Design the fixed half of a 90 mm swivel vise. Datum: pivot axis and foot underside; "front" is toward the moving jaw.

- Base: flat top, 82 mm across. M8 pivot screw reaches 9.5 mm up.
- Lock bolt, M8, 27.5 mm to one side, standing 23 mm up; its 14 mm nut threads on 18.5 mm deep.
- Guide bar, 12 × 22 mm on edge, its edges rounded to 1.5 mm, centre 21.5 mm up, sliding with 0.1 to 0.4 mm play.
- Lead screw, 1/2-6 Stub Acme, axis 52 mm up; pulls up to 5.5 kN. Full thread reaches 21.5 mm behind the pivot at 80 mm opening. Its 20 mm cross pin comes within 42 mm in front.
- Jaw plate, 90 × 17.8 × 10.5 mm: face 54 mm in front, top 109 mm up, two M5 screws 45 mm apart, 7.5 mm above its lower edge. Takes 4 kN.
- A flat and a horn for 2 kN hammer blows.
- 5,000 a year; iron foundry, flat partings, metric taps only.

One iron casting can hold the jaw, the slide, the thread and the hammering faces. It parts on its middle plane, with 1.5° of draft and a core for the screw's way behind the thread.

The post is 28 mm wide. Below the jaw it is about 23 mm deep, where 4 kN acting 33 mm higher gives about 54 MPa, modest for cast iron.

The thread is cut in the iron, 26 mm long, and ends 14 mm behind the pivot, so it is fully engaged at 80 mm. Without an Acme tap it must be single-pointed, through a 14 mm way drilled from the front.

The bar's passage is broached 12.2 × 22.2 mm. The M8 pivot hole opens into its floor.

An open 9 mm notch takes the lock bolt, with a spot face 8 mm above the underside. The nut bears on three sides of it. The anvil's top, 33 mm wide, is milled flat, and the horn tapers away behind it.

The part in CadQuery (millimetres):

```python
"""Body. The origin is on the pivot axis at bench height, 15 mm below the foot's underside; the front is toward -x."""

from math import radians, sqrt, tan

import cadquery as cq

DRAFT = 1.5  # of the two jaw castings, which part on their middle plane
STOCK = 2  # left on cast faces that are machined
EDGE_R = 3
JAW_X, JAW_TOP, JAW_W = -54, 124, 90
PLATE_T, PLATE_FLAT, PLATE_GROUND = 10.5, 18, 0.2
PLATE_H = PLATE_FLAT - PLATE_GROUND
SEAT_Z = JAW_TOP - PLATE_H
JAW_SCREW_D = 5
JAW_SCREW_Y = 22.5
JAW_SCREW_Z = SEAT_Z + 7.5
JAW_TAP_DRILL, JAW_TAP_DEPTH, JAW_DRILL_DEPTH = 4.2, 9.5, 11.5
HEAD_END_R = 1.5
FIXED_LIP = 6
LIP_R = 2.5
FIXED_HEAD = [(0, 38.5, 92, 100, 121), (25, 36.5, 95, 102.5, 119.9), (JAW_W / 2, 34.5, 99, 105, 119)]
POST_W, POST_TOP = 28, 100
NECK = [(POST_W / 2, 90, 14), (POST_W / 2 + 13, POST_TOP, 0)]  # each post flares into its head: y, z, radius
SCREW_Z = 67
PITCH = 25.4 / 6
FLANK = 14.5
THREAD_FROM = 71
HANDLE_TILT = 2.5
NUT_BORE, NUT_D, NUT_ROOT_W, NUT_X, NUT_END_X, NUT_TURNS = 10.2, 13.2, 1.8, -12, 14, 8
NUT_FROM = THREAD_FROM + 5.5 * PITCH
WAY_D, WAY_POINT = 14, 140  # drilled ahead of that thread; the drill's point chamfers its mouth
TUNNEL_D, TUNNEL_L, TUNNEL_R = 15.5, 74, 2  # cored behind it
BAR_W = 12
BAR_H = 22
BAR_Z = 36.5
BAR_PLAY, BROACH_R = 0.2, 1  # one broach cuts the body's passage and the moving jaw's socket
BOSS_X = 56
FOOT_D, FOOT_TOP, FOOT_EDGE = 81, 25, 2
FRONT_X = -35.5
BODY_OUTLINE = [(FRONT_X, 18, 0), (FRONT_X, 88, 14), (-46, POST_TOP, 0), (-17, POST_TOP, 0), (-12, 79.5, 4), (-6, 79.5, 4),
                (0, 86, 4), (35, 86, 4), (35, 64, 4), (21, 54, 18), (24.5, 29, 10), (36, 18, 0)]
FOOT_FLARE = [(POST_W / 2 + 10, 21, 0), (POST_W / 2, 27, 6)]
ANVIL_W, ANVIL_Z, ANVIL_X = 33, 87.5, (-1.5, 35)
ANVIL_DEPTH, ANVIL_EDGE, ANVIL_RAKE = 9, 1.5, 4
HORN = [(22, 26, 56, 83, 1), (35, 27, 62, 84.5, 0.9), (48, 22, 67, 85, 0.7), (60, 15.5, 72, 85, 0.6),
        (66, 9.5, 76, 84, 0.6), (68, 3.5, 79, 82, 0.6)]
MOUTH_W, MOUTH_END_W, MOUTH_END, MOUTH_R = 14, 12.5, 32, 2.5  # the cast mouth of the notch
NOTCH_W = 9  # milled on under the lock nut, which bears on three sides of it
LOCK_R, LOCK_SEAT_D, LOCK_SEAT_Z = 27.5, 16, 23
BASE_H = 15
BOLT_D = 8
HEAD_X = JAW_X - BOSS_X
SCREW_PLACE = (cq.Location((HEAD_X, 0, SCREW_Z), (1, 0, 0), HANDLE_TILT)
               * cq.Location((0, 0, 0), (0, 1, 0), 90))
UP = (True, True, False)


def outline(corners):
    """A polygon with a radius at each corner."""
    points = [c[:2] for c in corners]
    sketch = cq.Sketch().polygon(points + points[:1])
    for x, y, radius in corners:
        if radius:
            sketch = sketch.vertices(cq.selectors.NearestToPointSelector((x, y, 0))).fillet(radius).reset()
    return sketch


def below(z):
    """All the space between the ground and a height."""
    return cq.Workplane().box(2 * FOOT_D, 2 * FOOT_D, z, centered=UP)


def joined(wire):
    """A closed flat wire with its smoothly meeting curves joined into one."""
    return cq.Face.makeFromWires(wire).clean().outerWire()


def thread_turn(root_d, root_w, mouth_d):
    """One turn of a trapezoidal groove about Z, from its root out past the crest."""
    mouth_w = root_w + abs(mouth_d - root_d) * tan(radians(FLANK))
    path = cq.Wire.makeHelix(PITCH, PITCH, root_d / 2)
    return (
        cq.Workplane("XZ")
        .polyline([(root_d / 2, -root_w / 2), (mouth_d / 2, -mouth_w / 2),
                   (mouth_d / 2, mouth_w / 2), (root_d / 2, root_w / 2)])
        .close()
        .sweep(path, isFrenet=True)
    )


def jaw_head(sections, lip):
    """The crowned head behind a jaw plate."""
    wires = []
    inset = LIP_R * (1 - sqrt(0.5))
    for y, back, low, nose, top in sections:
        front = lip + y * tan(radians(DRAFT))
        profile = (
            cq.Workplane("XZ", origin=(0, -y, 0))
            .moveTo(front + LIP_R, top)
            .bezier([(0.7 * back, top), (back, (top + nose) / 2 + 1), (back, nose)], includeCurrent=True)
            .bezier([(back, (low + nose) / 2 - 1), (0.85 * back, low), (front + LIP_R, low)], includeCurrent=True)
            .threePointArc((front + inset, low + inset), (front, low + LIP_R))
            .lineTo(front, top - LIP_R)
            .threePointArc((front + inset, top - inset), (front + LIP_R, top))
            .wire()
        )
        wires.append(joined(profile.val()))
    return (
        cq.Workplane(obj=cq.Solid.makeLoft(wires))
        .faces("<Y").edges().fillet(HEAD_END_R)
        .mirror("XZ", union=True)
    )


def post(corners, foot):
    """The upright of a jaw casting: a drafted slab that flares into the head."""
    low = foot[0][1]
    side = outline([(0, low, 0), *[(-y, z, r) for y, z, r in foot + NECK], (0, POST_TOP, 0)])
    slab = (
        cq.Workplane("XZ").placeSketch(outline(corners)).extrude(POST_W, taper=DRAFT)
        .intersect(cq.Workplane("YZ").placeSketch(side).extrude(JAW_W, both=True))
    )
    flank = [f for f in slab.faces().vals() if f.normalAt().y < -0.3]
    edges = [e for f in flank for e in f.Edges()]
    rim = [e for e in edges if sum(e.isSame(g) for g in edges) == 1]
    return (
        slab.newObject([e for e in rim if low + 1 < e.Center().z < POST_TOP - 1])
        .fillet(EDGE_R)
        .mirror("XZ", union=True)
    )


def plate_seat():
    """What is cut from a jaw for its plate: the step and two tapped holes."""
    screws = cq.Workplane("YZ", origin=(PLATE_T, 0, 0)).pushPoints(
        [(-JAW_SCREW_Y, JAW_SCREW_Z), (JAW_SCREW_Y, JAW_SCREW_Z)])
    return (
        cq.Workplane(origin=(0, 0, SEAT_Z))
        .box(2 * PLATE_T, JAW_W + 2 * STOCK, PLATE_H, centered=UP)
        .union(screws.circle(JAW_SCREW_D / 2).extrude(JAW_TAP_DEPTH, combine=False))
        .union(screws.circle(JAW_TAP_DRILL / 2).extrude(JAW_DRILL_DEPTH, combine=False))
    )


def passage():
    """The broached way for the guide bar, along x."""
    return (
        cq.Workplane("YZ")
        .rect(BAR_W + BAR_PLAY, BAR_H + BAR_PLAY)
        .extrude(FOOT_D, both=True)
        .edges("|X").fillet(BROACH_R)
    )


def body_casting():
    rise = FOOT_D / 2 * tan(radians(DRAFT))
    edge = FOOT_D / 2 + 1
    slopes = (
        cq.Workplane("YZ")
        .polyline([(0, BASE_H - STOCK - rise), (edge, BASE_H - STOCK), (edge, FOOT_TOP - rise), (0, FOOT_TOP),
                   (-edge, FOOT_TOP - rise), (-edge, BASE_H - STOCK)])
        .close()
        .extrude(FOOT_D, both=True)
    )
    # the mouth of the lock bolt's notch
    mouth = cq.Workplane().placeSketch(
        outline([(-MOUTH_END_W / 2, -MOUTH_END, MOUTH_R), (MOUTH_END_W / 2, -MOUTH_END, MOUTH_R),
                 (MOUTH_W / 2, -edge, 0), (-MOUTH_W / 2, -edge, 0)])
    ).extrude(FOOT_TOP)
    foot = (
        cq.Workplane(origin=(0, 0, BASE_H - STOCK - rise))
        .circle(FOOT_D / 2)
        .extrude(FOOT_TOP)
        .intersect(slopes)
        .cut(mouth)
    )
    foot = foot.edges("|Z").filter(lambda e: e.Center().y < -MOUTH_END - MOUTH_R - 1).fillet(EDGE_R)
    foot = (
        foot.edges()
        .filter(lambda e: e.BoundingBox().zmin > FOOT_TOP - 2 * rise and abs(e.Center().y) > 1)
        .fillet(FOOT_EDGE)
    )

    low, top = ANVIL_Z - ANVIL_DEPTH, ANVIL_Z + STOCK
    anvil = (
        cq.Workplane("XZ")
        .placeSketch(outline([(ANVIL_X[0] - ANVIL_RAKE, low, 2), (ANVIL_X[1] + 1, low, 2),
                              (ANVIL_X[1], top, 0), (ANVIL_X[0], top, 0)]))
        .extrude(ANVIL_W / 2, taper=2 * DRAFT)
        .faces("<Y").edges("<Z").fillet(ANVIL_EDGE)  # runs on round the corners and up both sides
        .mirror("XZ", union=True)
    )

    wires = []
    for x, width, low, top, full in HORN:
        half, middle = width / 2, (low + top) / 2
        profile = (
            cq.Workplane("YZ", origin=(x, 0, 0))
            .moveTo(0, low)
            .bezier([(full * half, low + 0.04 * (middle - low)), (half, middle + full * (low - middle)),
                     (half, middle)], includeCurrent=True)
            .bezier([(half, middle + full * (top - middle)), (full * half, top + 0.04 * (middle - top)),
                     (0, top)], includeCurrent=True)
            .lineTo(0, low)
            .wire()
        )
        wires.append(joined(profile.val()))
    horn = cq.Workplane(obj=cq.Solid.makeLoft(wires)).mirror("XZ", union=True)

    return (
        post(BODY_OUTLINE, FOOT_FLARE)
        .cut(below(FOOT_TOP - FOOT_EDGE))
        .union(foot)
        .union(anvil)
        .union(horn)
        .union(jaw_head(FIXED_HEAD, FIXED_LIP).translate((JAW_X, 0, 0)))
    )


def tunnel():
    """The cored way for the lead screw behind its thread, out past the horn."""
    return (
        cq.Workplane(cq.Plane((NUT_END_X, 0, SCREW_Z), (0, 0, 1), (1, 0, 0)))
        .circle(TUNNEL_D / 2)
        .extrude(TUNNEL_L)
        .faces("<X").edges().fillet(TUNNEL_R)
    )


def screw_way():
    """The drilled way and the bore of the thread, about Z from the screw's head."""
    start, end = NUT_X - HEAD_X, NUT_END_X - HEAD_X + 1
    return (
        cq.Workplane("XZ")
        .polyline([(0, 0), (WAY_D / 2, 0),
                   (WAY_D / 2, start - (WAY_D - NUT_BORE) / 2 / tan(radians(WAY_POINT / 2))),
                   (NUT_BORE / 2, start), (NUT_BORE / 2, end), (0, end)])
        .close()
        .revolve(360, (0, 0, 0), (0, 1, 0))
    )


turn = thread_turn(NUT_D, NUT_ROOT_W, NUT_BORE - 0.4).val()
thread = cq.Workplane().newObject(
    [turn.moved(SCREW_PLACE * cq.Location((0, 0, NUT_FROM + k * PITCH))) for k in range(NUT_TURNS)])

body = (
    body_casting()
    .cut(below(BASE_H))
    .cut(cq.Workplane(origin=(sum(ANVIL_X) / 2, 0, ANVIL_Z))
         .box(ANVIL_X[1] - ANVIL_X[0] + 2 * STOCK, ANVIL_W + 2 * STOCK, 2 * STOCK, centered=UP))
    .cut(plate_seat().translate((JAW_X, 0, 0)))
    .cut(cq.Workplane(origin=(0, -LOCK_R, LOCK_SEAT_Z)).circle(LOCK_SEAT_D / 2).extrude(2 * STOCK))
    .cut(cq.Workplane(origin=(0, -FOOT_D / 2, 0))
         .slot2D(FOOT_D - 2 * LOCK_R + NOTCH_W, NOTCH_W, 90).extrude(FOOT_TOP))
    .cut(cq.Workplane().circle(BOLT_D / 2).extrude(BAR_Z))
    .cut(passage().translate((0, 0, BAR_Z)))
    .cut(tunnel())
    .cut(cq.Workplane(obj=screw_way().val().moved(SCREW_PLACE)))
    .cut(thread)
)

result = body
```
